Design the cover of a light show quadcopter. Others nest on it to charge. Datum: centre of the landing face, front −y, mm.
- Lower shell's lip: top z 29.5, outer arcs R65.9 about the centre, R81.75 about (±120, ±86), R38.25 about (0, ±86). A gap 1.6 wide, open down to z 27, cuts it at 65° from x about (0, 86). M2 screws enter from z 27 at (±61.5, 0), (±37.9, ±60.1), (±27.8, ±105.4).
- Propellers: 150 across, on the (±120, ±86) axes.
- Arms: 12 wide, tops z 32.5, 35.6° from x, with three 1.6 leads abreast on top.
- Charging pins: 2 across, to z 74.8, with sprung plungers 1.5 across to z 78, at (±40, ±9), with O-rings 4 outside at z 71.6.
- Nesting floor: flat, 13.75 inside the lip's arcs, R5 edge, sides 28° off vertical.
- Button stem 2.9 at (0, z 45.6), front. USB-C plug, 12.35 × 6.5, at z 43.25, rear.
- Contents reach z 68, need air, and include a satellite antenna.
- Stack load 43 N; showers. 2,000 a year.

The antenna rules out metal, and the many openings and fittings suit moulding. I choose polycarbonate, tinted blue, with a 1 mm wall.

The outline stays 5.5 mm outside the propeller discs. The deck, at z 74.5, clears the contents by 5.5 mm. A ridge 9 mm high at each end centres the next aircraft. The two gate marks lie in dimples 0.65 mm deep, so nothing rocks on them.

Ten columns take brass inserts. They are cored up to z 58 to limit sinking, and webs tie them to the wall. Bores of 3.6 mm squeeze the pins' O-rings.

The front wall has 112 vent holes of 1.5 mm, about 198 mm² in all, and the button's 3.1 mm hole. The rear opening narrows to 12.6 by 6.7 mm round the plug. Arm notches leave 0.4 mm at the sides and 0.5 mm above. One inner rib keys the cover, so it can't be fitted back to front.

The model, in build123d:

```python
"""Canopy."""

import math
from functools import cache
from build123d import *

ROTOR_X, ROTOR_Y = 120, 86
REACH = math.hypot(ROTOR_X, ROTOR_Y)
ARM_ANGLE = math.degrees(math.atan2(ROTOR_Y, ROTOR_X))
CORNERS = [("front left", -1, -1), ("front right", 1, -1), ("rear right", 1, 1), ("rear left", -1, 1)]
SCALLOP_R = 80.5
MIDDLE_R, END_R = REACH - SCALLOP_R, ROTOR_X - SCALLOP_R
WALL = 1
DRAFT = 0.5
SEAM_Z, BEAD_Z, DECK_Z = 27, 31, 74.5
BEAD, CANOPY_LEAN, CANOPY_BOW_R = 0.6, 2.5, 320
CREST = [(0, 0, 16), (25, 0, 15), (40, 0, 10), (47, 0.6, 7), (54, 4, 3.6), (61, 7.8, 2.1), (70, 9, 1.8), (130, 9, 1.8)]
RIDGE_FLANK, RIDGE_FOOT_R = 7, 3
SHELL_SCREW_INSET, WAIST_SCREW_ANGLE, END_SCREW_ANGLE = 5.6, 17.5, 35
RIB_T = 0.6
COLUMN_D, COLUMN_BORE_TOP, WEB_TOP, INSERT_D, INSERT_L = 4.8, 58, 42, 3, 3
KEY_ANGLE, KEY_INSET, KEY_T = 65, 2.5, 1
GATE_Y, GATE_DIMPLE_D, GATE_DIMPLE_H = 66, 2.2, 0.65
NOTCH_SIDE, NOTCH_ROOF = 0.4, 0.5  # room round an arm, which rises 0.25 there at full thrust
VENT_D, VENT_Z, VENT_PITCH_X, VENT_PITCH_Z = 1.5, 63.7, 2.6, 3.1
VENT_COLUMNS = [8, 7, 8, 7, 8, 7, 6, 5, 4]  # holes in each column, from the middle outward
BUTTON_SEAT_D = 6.4
BUTTON_HOLE_D = 3.1
PORT_BOSS, PORT_FACE_Y = (17, 9.4), 126.5
PORT_OPENING = (12.6, 6.7)  # takes a USB-C plug body of 12.35 x 6.5
STACK_X, STACK_Y = 40, 9
PIN_D = 2
PIN_BOSS_D = 6
PIN_BOSS_H = 4
PIN_SEAL_BORE = 3.6
ARM_Z = 29.5
ARM_T = 3
ARM_W = 12
ARM_TOP = ARM_Z + ARM_T
PLATE_T = 1
NUT_H = 1.5
PLATE_TOP = ARM_TOP + PLATE_T
WIRE_D = 1.6
SPACER_H, DRIVE_T, MAIN_T = 2.5, 1, 0.8
DRIVE_Z = PLATE_TOP + NUT_H + SPACER_H
DRIVE_TOP = DRIVE_Z + DRIVE_T
GROMMET_FLANGE = 2.3
MAIN_Z = DRIVE_TOP + GROMMET_FLANGE
MAIN_TOP = MAIN_Z + MAIN_T
BUTTON_Z = MAIN_TOP + 4
PORT_Z = MAIN_TOP + 1.65
UP = (Align.CENTER, Align.CENTER, Align.MIN)


def sin(a):
    return math.sin(math.radians(a))


def cos(a):
    return math.cos(math.radians(a))


def tan(a):
    return math.tan(math.radians(a))


def four(x, y):
    return [(sx * x, sy * y) for _, sx, sy in CORNERS]


def on_arms(r):
    return four(r * cos(ARM_ANGLE), r * sin(ARM_ANGLE))


ARM_HEADINGS = [math.degrees(math.atan2(y, x)) for x, y in on_arms(1)]
GATES = [(0, -GATE_Y), (0, GATE_Y)]
KEY = Pos(0, ROTOR_Y) * Rot(0, 0, KEY_ANGLE)
VENT_HOLES = [(k * VENT_PITCH_X, VENT_Z + (i - (VENT_COLUMNS[abs(k)] - 1) / 2) * VENT_PITCH_Z)
              for k in range(1 - len(VENT_COLUMNS), len(VENT_COLUMNS)) for i in range(VENT_COLUMNS[abs(k)])]


def on_rim(inset):
    """The ten shell screws' places at an inset, each turned so that its x points out through the wall."""
    spots = [(MIDDLE_R - inset, 0, 0), (inset - MIDDLE_R, 0, 180)]
    for x, y, a in ((ROTOR_X - (SCALLOP_R + inset) * cos(WAIST_SCREW_ANGLE), ROTOR_Y - (SCALLOP_R + inset) * sin(WAIST_SCREW_ANGLE), WAIST_SCREW_ANGLE),
                    ((END_R - inset) * cos(END_SCREW_ANGLE), ROTOR_Y + (END_R - inset) * sin(END_SCREW_ANGLE), END_SCREW_ANGLE)):
        spots += [(x, y, a), (-x, y, 180 - a), (-x, -y, 180 + a), (x, -y, -a)]
    return [Location((x, y, 0), (0, 0, a)) for x, y, a in spots]


def drafted(d, z0, z1, draft=DRAFT):
    """A round boss or core pin: d across at z0, and growing toward z1."""
    return Solid.make_cone(d / 2, d / 2 + abs(z1 - z0) * tan(draft), abs(z1 - z0), Plane((0, 0, z0), z_dir=(0, 0, z1 - z0)))


def rib(x0, x1, width, z0, z1):
    """A drafted rib along x: its tip is at z0 and its root at z1."""
    with BuildPart() as part:
        with BuildSketch(Plane.XY.offset(z0)):
            with Locations(((x0 + x1) / 2, 0)):
                Rectangle(abs(x1 - x0), width)
        extrude(amount=z1 - z0, taper=-DRAFT)
    return part.part


def between(rows, x):
    """The row at x, on smooth curves that pass through the given rows and don't overshoot them."""
    def rate(i, c):
        return (rows[i + 1][c] - rows[i][c]) / (rows[i + 1][0] - rows[i][0])

    def slope(i, c):
        p, q = rate(max(i - 1, 0), c), rate(min(i, len(rows) - 2), c)
        return 2 * p * q / (p + q) if p * q > 0 else 0

    k = max(i for i in range(len(rows) - 1) if i == 0 or rows[i][0] <= x)
    h = rows[k + 1][0] - rows[k][0]
    t = (x - rows[k][0]) / h
    return [(1 + 2 * t) * (1 - t) ** 2 * rows[k][c] + t * (1 - t) ** 2 * h * slope(k, c) + t * t * (3 - 2 * t) * rows[k + 1][c] + t * t * (t - 1) * h * slope(k + 1, c)
            for c in range(1, len(rows[0]))]


def plan():
    """Points round the shells' plan, each with its inward direction."""
    quarter = [(MIDDLE_R * cos(a), MIDDLE_R * sin(a), -cos(a), -sin(a)) for a in (ARM_ANGLE * k / 5 for k in range(5))]
    quarter += [(ROTOR_X - SCALLOP_R * cos(a), ROTOR_Y - SCALLOP_R * sin(a), -cos(a), -sin(a)) for a in (ARM_ANGLE * k / 9 for k in range(9, 0, -1))]
    quarter += [(END_R * cos(a), ROTOR_Y + END_R * sin(a), -cos(a), -sin(a)) for a in (90 * k / 9 for k in range(10))]
    half = quarter + [(-x, y, -u, v) for x, y, u, v in quarter[-2::-1]]
    whole = half + [(x, -y, u, -v) for x, y, u, v in half[-2:0:-1]]
    return whole[2:] + whole[:2]


def hull(profile):
    """A solid lofted round the plan. profile(y) gives its side as bands of (inset, z) points, from the bottom up."""
    spots, run = plan(), [0]
    for a, b in zip(spots, spots[1:] + spots[:1]):
        run.append(run[-1] + math.dist(a[:2], b[:2]))
    sides = [profile(abs(y)) for _, y, _, _ in spots]

    def ring(band, k):
        points = [Vector(x + u * side[band][k][0], y + v * side[band][k][0], side[band][k][1]) for (x, y, u, v), side in zip(spots, sides)]
        return Wire([Edge.make_spline(points, periodic=True, parameters=run)])

    bands = [[ring(band, k) for k in range(len(points))] for band, points in enumerate(sides[0])]
    faces = [face for rings in bands for face in Shell.make_loft(rings).faces()]
    return Solid(Shell([Face(bands[0][0]), *faces, Face(bands[-1][-1])])).fix()


def wall_inset(z):
    return BEAD + (z - BEAD_Z) * tan(CANOPY_LEAN) + (z - BEAD_Z) ** 2 / (2 * CANOPY_BOW_R)


def end_wall_y(z, depth=0):
    return ROTOR_Y + END_R - wall_inset(z) - depth


@cache
def canopy_hull(depth=0, below=0):
    """The canopy as a solid, or what lies depth inside its skin."""
    def profile(y):
        rise, r = between(CREST, y)
        both, centre_z = r + RIDGE_FOOT_R, DECK_Z + rise - r
        flank = math.degrees(math.asin((rise - both) / math.hypot(both, RIDGE_FLANK)) + math.atan2(both, RIDGE_FLANK))
        lean = CANOPY_LEAN + math.degrees((centre_z - BEAD_Z) / CANOPY_BOW_R)
        centre = wall_inset(centre_z + r * sin(lean)) + r * cos(lean)
        crest = [(centre - (r - depth) * cos(a), centre_z + (r - depth) * sin(a)) for a in (lean + (90 + flank - lean) * k / 6 for k in range(7))]
        toe, toe_r = centre + both * sin(flank) + RIDGE_FLANK * cos(flank), RIDGE_FOOT_R + depth
        foot = [(toe - toe_r * sin(flank * (1 - k / 3)) + 0.3 * k, DECK_Z + RIDGE_FOOT_R - toe_r * cos(flank * (1 - k / 3))) for k in range(4)]
        bead = [(depth + BEAD * share, BEAD_Z - drop) for share, drop in ((0.1, 1.4), (0.25, 0.9), (0.55, 0.4), (1, 0))]
        wall = [(wall_inset(z) + depth, z) for z in (BEAD_Z + (crest[0][1] - BEAD_Z) * k / 3 for k in (1, 2))]
        return [[(depth, SEAM_Z - below), bead[0]], bead, [bead[-1], *wall, crest[0]], crest, [crest[-1], foot[0]], foot]
    return hull(profile)


def screw_column():
    """A shell screw's column, cored as deep as its pin can stand. A web ties it to the canopy's wall below, and it merges with the wall above."""
    top = DECK_Z + 12
    with BuildPart() as column:
        add(drafted(COLUMN_D, SEAM_Z, top))
        add(rib(1.5, 7, RIB_T, BEAD_Z + 0.5, WEB_TOP + 1))
        add(rib(0.5, 7, COLUMN_D - 0.8, WEB_TOP, top))
        with Locations((0, 0, SEAM_Z)):
            Cylinder(INSERT_D / 2, INSERT_L, align=UP, mode=Mode.SUBTRACT)
        add(drafted(INSERT_D - 2 * (COLUMN_BORE_TOP - SEAM_Z - INSERT_L) * tan(DRAFT), COLUMN_BORE_TOP, SEAM_Z + INSERT_L), mode=Mode.SUBTRACT)
    return column.part


@cache
def canopy_room():
    """What the core forms inside the canopy."""
    mouth = DECK_Z - WALL - PIN_BOSS_H
    with BuildPart() as pin_boss:  # a funnel leads the pin's seal into its bore
        add(drafted(PIN_BOSS_D, mouth, DECK_Z - WALL / 2))
        with Locations((0, 0, mouth)):
            Cylinder(PIN_SEAL_BORE / 2, PIN_BOSS_H - 0.2, align=UP, mode=Mode.SUBTRACT)
            Cone(PIN_BOSS_D / 2 - 0.5, PIN_SEAL_BORE / 2, 1.2, align=UP, mode=Mode.SUBTRACT)
    column = screw_column()
    with BuildPart() as room:
        add(canopy_hull(WALL, 1))
        with Locations(*on_rim(SHELL_SCREW_INSET)):
            add(column, mode=Mode.SUBTRACT)
        with Locations(*four(STACK_X, STACK_Y)):
            add(pin_boss.part, mode=Mode.SUBTRACT)
        with Locations(*[(x, y, DECK_Z - WALL - GATE_DIMPLE_H) for x, y in GATES]):  # the wall keeps its thickness under each dimple
            Cone(0.5, GATE_DIMPLE_D + 0.5, 2 * GATE_DIMPLE_H, align=UP, mode=Mode.SUBTRACT)
        with Locations(KEY):  # the wrong way round, this rib stands on the lower shell's lip
            add(rib(END_R - KEY_INSET, END_R, KEY_T, SEAM_Z + 0.3, COLUMN_BORE_TOP), mode=Mode.SUBTRACT)
    return room.part


BUTTON_FACE_Y = -end_wall_y(BUTTON_Z - BUTTON_SEAT_D / 2, -0.1)


@cache
def canopy_outside():
    with BuildPart() as outside:
        add(canopy_hull())
        with BuildSketch(Plane((0, PORT_FACE_Y, PORT_Z), x_dir=(1, 0, 0), z_dir=(0, -1, 0))):
            RectangleRounded(*PORT_BOSS, 3.5)
        extrude(amount=6, taper=-3)
        with BuildSketch(Plane((0, BUTTON_FACE_Y, BUTTON_Z), x_dir=(1, 0, 0), z_dir=(0, 1, 0))):
            Circle(BUTTON_SEAT_D / 2)
        extrude(amount=2, taper=-10)
        with Locations(*[(x, y, DECK_Z - GATE_DIMPLE_H) for x, y in GATES]):
            Cone(0.1, GATE_DIMPLE_D, 2 * GATE_DIMPLE_H, align=UP, mode=Mode.SUBTRACT)
    return outside.part


@cache
def rim_openings():
    """The notches for the arms and their leads, and the holes for the stacking pins."""
    half, roof, leads = ARM_W / 2 + NOTCH_SIDE, ARM_TOP + NOTCH_ROOF, 1.5 * WIRE_D + NOTCH_SIDE
    side = [(half + 0.4, SEAM_Z - 1), (half, roof), (leads + 0.2, roof), (leads, roof + WIRE_D)]
    with BuildPart() as notch:
        with BuildSketch(Plane.YZ.offset(MIDDLE_R - 5)):
            Polygon(*side, *[(-y, z) for y, z in side[::-1]], align=None)
        extrude(amount=8)
    with BuildPart() as openings:
        with Locations(*[Rot(0, 0, a) for a in ARM_HEADINGS]):
            add(notch.part)
        with Locations(*[(x, y, DECK_Z) for x, y in four(STACK_X, STACK_Y)]):
            Cylinder(PIN_D / 2 + 0.15, 2 * WALL + 1)
    return openings.part


@cache
def front_openings():
    with BuildPart() as pins:
        with BuildSketch(Plane.XZ.offset(ROTOR_Y + END_R + 1)):
            with Locations(*VENT_HOLES):
                Circle(VENT_D / 2)
            with Locations((0, BUTTON_Z)):
                Circle(BUTTON_HOLE_D / 2)
        extrude(amount=-20)
        add(inside_front_wall(), mode=Mode.SUBTRACT)
    return pins.part


def front_wall_band(depth0, depth1, z0, z1, angle):
    """A band that follows the canopy's front wall, between two depths under its skin."""
    levels, start = (z0, (z0 + z1) / 2, z1), -90 - angle / 2
    with BuildPart() as band:
        with BuildSketch(Plane((0, -ROTOR_Y, 0), x_dir=(cos(start), sin(start), 0), z_dir=(sin(start), -cos(start), 0))):
            with BuildLine():
                outer, inner = ([(END_R - wall_inset(z) - depth, z) for z in levels] for depth in (depth0, depth1))
                ThreePointArc(*outer)
                ThreePointArc(*inner)
                Line(outer[0], inner[0])
                Line(outer[-1], inner[-1])
            make_face()
        revolve(axis=Axis((0, -ROTOR_Y, 0), (0, 0, 1)), revolution_arc=angle)
    return band.part


def inside_front_wall():
    return front_wall_band(WALL + 0.5, 24, BEAD_Z + 5, DECK_Z + 3, 120)


@cache
def port_opening():
    with BuildPart() as opening:
        with BuildSketch(Plane((0, PORT_FACE_Y - 6, PORT_Z), x_dir=(1, 0, 0), z_dir=(0, 1, 0))):
            RectangleRounded(*PORT_OPENING, 2.4)
        extrude(amount=7, taper=-DRAFT)
    return opening.part


@cache
def make_canopy():
    outside, cuts = canopy_outside(), (canopy_room(), rim_openings(), front_openings(), port_opening())
    with BuildPart() as canopy:
        add(outside)
        for cut in cuts:
            add(cut, mode=Mode.SUBTRACT)
    return canopy.part


def ring(bore, outside, height):
    with BuildPart() as part:
        Cylinder(outside / 2, height, align=UP)
        Hole(bore / 2)
    return part.part


result = make_canopy()
```
